- Thirteen lines leave a duct under a robot's turret and rise into it. This part holds each one and walls them all off from a fixed stop lug as the turret turns.
- Datum: the turret hub's underside and axis; depths run downwards, and angles anticlockwise as seen from above.
- Lines, diameter in mm at angle: 8 at 16° and 130°; 7 at 93°; 6 at 22°, 76°, 81°, 98° and 124°; 5 at 66°, 71°, 103° and 108°; air tube 10 at 87°. They rise at radius 107.5 mm.
- Made-up leads must go in sideways, with their plugs on.
- Duct below: its outer rim is at radius 143 mm, depth 36.
- Stop lug: from radius 120 mm outwards, down to depth 29.
- M5 threads level with the datum, radius 109 mm, at 7°, 52° and 116°.
- Free sector: 0° to 138°.
- Yearly need: 400.

The lines run wide in the duct but must rise inside the lug's path, so the section is a step: a flat roof over the duct, then an upright neck. The roof is 2.5 mm thick and passes 4.5 mm under the lug. The neck's outside is at radius 117 mm, 3 mm inside the lug, and ends 1 mm below the hub.

A 3 mm thick comb on the neck's inside holds the lines. Each seat has its line's diameter and a mouth 0.8 times as wide, so a lead snaps in from the side and no plug has to pass through a hole. At least 2.7 mm of material remains between seats.

PA6 is tough enough for the snap, and moulding forms roof, neck, comb and the three screw posts together. The neck's inner face leans 3°, because the two mould halves shut on each other beside it.

The model, in build123d:

```python
"""Cable guide. z runs upwards from the underside of the robot's base; the datum, the turret hub's underside, is at z = 200."""

import math
from functools import cache
from typing import NamedTuple
from build123d import *

DRAFT = 1.2
SHUT_OFF = 3  # the draft of moulded walls beside which the mould's halves shut on each other
SPIGOT_FIT = 0.02
CLEAR = {3: 3.4, 4: 4.5, 5: 5.5, 6: 6.6, 8: 9, 10: 11, 12: 13.5, 16: 18}
DOWN = (0, 0, -1)


class Cycloid(NamedTuple):
    """A two-stage cycloidal reducer. z = 0 is the seat of its case, the carrier looks to +z."""
    flange: float
    flange_height: float
    pilot: float
    pilot_length: float
    nose_height: float
    carrier: float
    face: float
    pcd: float
    screw: int
    carrier_pcd: float
    carrier_screw: int
    carrier_screws: int
    hollow: float
    play: float


CYCLOID_100 = Cycloid(189, 25, 160, 25, 48, 140, 55, 175, 8, 96, 12, 9, 41, SPIGOT_FIT)
CARRIER_PILOT = 5


class Strand(NamedTuple):
    """A lead or tube: its diameter d, and the angle of its seat in the comb. The other values place it elsewhere in the robot, and are not used here."""
    d: float
    across: float
    out: float
    seat: float
    angle: float = None


POWER_LEADS = (Strand(8, -12.5, 8.8, 16), Strand(8, 12.5, 8.8, 130), Strand(7, 7, 1.2, 93, 112), Strand(6, 4, 8.8, 81, 62), Strand(6, 14, 1.2, 98, 160), Strand(6, 0, 1.2, 76, 16))  # motors 1 to 6
ENCODER_LEADS = (Strand(6, -13.5, 1.2, 22), Strand(6, 13, -7, 124), Strand(5, -6.5, 1.2, 71, 333), Strand(5, 0, -7.8, 103, 204), Strand(5, 6.5, -7.8, 108, 248), Strand(5, -3.5, 8.8, 66, 291))
AIR_TUBE = Strand(10, -11, -7.8, 87)
CHAIN_R = 119
CHAIN_BEND = 52
CHAIN_SIZE = (41, 32)
TRACK_THICK = 4
CLAMP_R = (98.5, 117)
GUIDE_WALL = 2.5
GUIDE_PLAY = 1
GUIDE_ANGLES = (1, 135)
COMB_R, COMB_Z, COMB_TIP, COMB_MOUTH = 107.5, (186, 189), 104, 0.8  # a seat's mouth is this share of its lead
HANGER_R = 109
HANGER_D = 15
HANGER_BORE = 10
HANGER_GRIP = 3
GUIDE_HANGERS = (7, 52, 116)
RING_FLOOR = 23
PEDESTAL_TOP = 150
LIP_TOP = 198


def polygon(*corners):
    """A face through (x, y) corners; (x, y, r) is rounded."""
    spots, bends = [Vector(*c[:2]) for c in corners], []
    for k, (corner, here) in enumerate(zip(corners, spots)):
        if len(corner) == 2:
            bends.append((here,))
            continue
        back, on = (spots[k - 1] - here).normalized(), (spots[(k + 1) % len(spots)] - here).normalized()
        half, r = math.acos(back.dot(on)) / 2, corner[2]
        leg = r / math.tan(half)
        bends.append((here + back * leg, here + (back + on).normalized() * (r / math.sin(half) - r), here + on * leg))
    return joined(bends)


def joined(bends):
    edges = []
    for bend, following in zip(bends, [*bends[1:], bends[0]]):
        if len(bend) == 3:
            edges.append(Edge.make_three_point_arc(*bend))
        if (following[0] - bend[-1]).length > 1e-6:
            edges.append(Edge.make_line(bend[-1], following[0]))
    face = Face(Wire(edges))
    return face if face.normal_at().Z > 0 else -face


def disc(d, x=0.0, y=0.0):
    return Face(Wire.make_circle(d / 2, Plane((x, y, 0))))


def oblong(x0, y0, x1, y1, r=None):
    return polygon(*[(x, y, r) if r else (x, y) for x, y in ((x0, y0), (x1, y0), (x1, y1), (x0, y1))])


def level(z):
    return Plane.XY.offset(z)


def facing(origin, way):
    """The plane of a face that looks along way."""
    return Plane(origin, x_dir=(0, 1, 0) if abs(way[0]) > 0.9 else (1, 0, 0), z_dir=way)


def turn(profile, at=Plane.XY, mode=Mode.ADD):
    """Revolves (radius, height) corners about the normal of a plane."""
    revolve(at.location * (Plane.XZ * polygon(*profile)), Axis(at.origin, at.z_dir), mode=mode)


def polar(r, angle):
    return r * math.cos(math.radians(angle)), r * math.sin(math.radians(angle))


def lean(height, angle=DRAFT):
    """How far a drafted wall leans over this height."""
    return height * math.tan(math.radians(angle))


def sector(profile, start, end):
    """Revolves (radius, height) corners about z between two angles, and drafts both ends."""
    revolve(Rot(0, 0, start) * (Plane.XZ * polygon(*profile)), Axis.Z, end - start)
    for way in (start - 90, end + 90):
        split(bisect_by=Plane((0, 0, min(corner[1] for corner in profile) - 1), z_dir=(*polar(1, way), lean(1))), keep=Keep.BOTTOM)


CHAIN_LOW = RING_FLOOR + TRACK_THICK + CHAIN_SIZE[1] / 2
CHAIN_HIGH = CHAIN_LOW + 2 * CHAIN_BEND
BASE_CLAMP_FOOT, TURRET_CLAMP_FOOT = (z + CHAIN_SIZE[1] / 2 for z in (CHAIN_LOW, CHAIN_HIGH))
CHAIN_SIDES = (CHAIN_R - CHAIN_SIZE[0] / 2, CHAIN_R + CHAIN_SIZE[0] / 2)
HUB_FACE = PEDESTAL_TOP + CYCLOID_100.face
HUB_MOUTH = facing((0, 0, HUB_FACE - CARRIER_PILOT), DOWN)
HANGER_TOP, ROOF_Z, GUIDE_R = HUB_MOUTH.origin.Z, TURRET_CLAMP_FOOT + GUIDE_PLAY, CHAIN_SIDES[1] + GUIDE_PLAY + GUIDE_WALL
HANGER_SEAT = HANGER_TOP - HANGER_GRIP
ROOF_TOP = ROOF_Z + GUIDE_WALL
NECK_R = CLAMP_R[1]


def guide_section():
    (low, high), wall, top = COMB_Z, GUIDE_WALL, LIP_TOP + 1
    crest = NECK_R - lean(top - ROOF_TOP)
    under = [(COMB_TIP, low), (NECK_R - wall - lean(low - ROOF_Z, SHUT_OFF), low, 0.8), (NECK_R - wall, ROOF_Z, 3), (GUIDE_R, ROOF_Z)]
    return under, [(COMB_TIP, high), (crest - 1.6 - lean(top - high), high, 0.8), (crest - 1.6, top), (crest, top), (NECK_R, ROOF_TOP, 1), (GUIDE_R, ROOF_TOP)]


def hangers(angles, foot):
    """Hollow posts up to the turret's ribs, with their screws' seats at the top."""
    r, room = HANGER_D / 2 - 0.3, HANGER_BORE / 2
    for angle in angles:
        at = Plane((*polar(HANGER_R, angle), 0))
        turn([(0, foot), (r + lean(HANGER_TOP - foot), foot), (r, HANGER_TOP), (0, HANGER_TOP)], at)
        turn([(0, ROOF_Z), (room + lean(HANGER_SEAT - ROOF_Z), ROOF_Z), (room, HANGER_SEAT), (CLEAR[5] / 2, HANGER_SEAT), (CLEAR[5] / 2, HANGER_TOP), (0, HANGER_TOP)], at, Mode.SUBTRACT)


@cache
def make_cable_guide():
    """Roof and neck wall the leads off from the stop lug, and each lead snaps into a seat of the comb."""
    under, over = guide_section()
    with BuildPart() as guide:
        sector([*under, *over[::-1]], *GUIDE_ANGLES)
        hangers(GUIDE_HANGERS, COMB_Z[0])
        for strand in (*POWER_LEADS, *ENCODER_LEADS, AIR_TUBE):
            mouth = oblong(COMB_TIP - 1, -COMB_MOUTH * strand.d / 2, COMB_R, COMB_MOUTH * strand.d / 2)
            extrude(level(COMB_Z[0]) * Rot(0, 0, strand.seat) * (disc(strand.d, COMB_R) + mouth).face(), COMB_Z[1] - COMB_Z[0], mode=Mode.SUBTRACT)
    return guide.part


result = make_cable_guide()
```
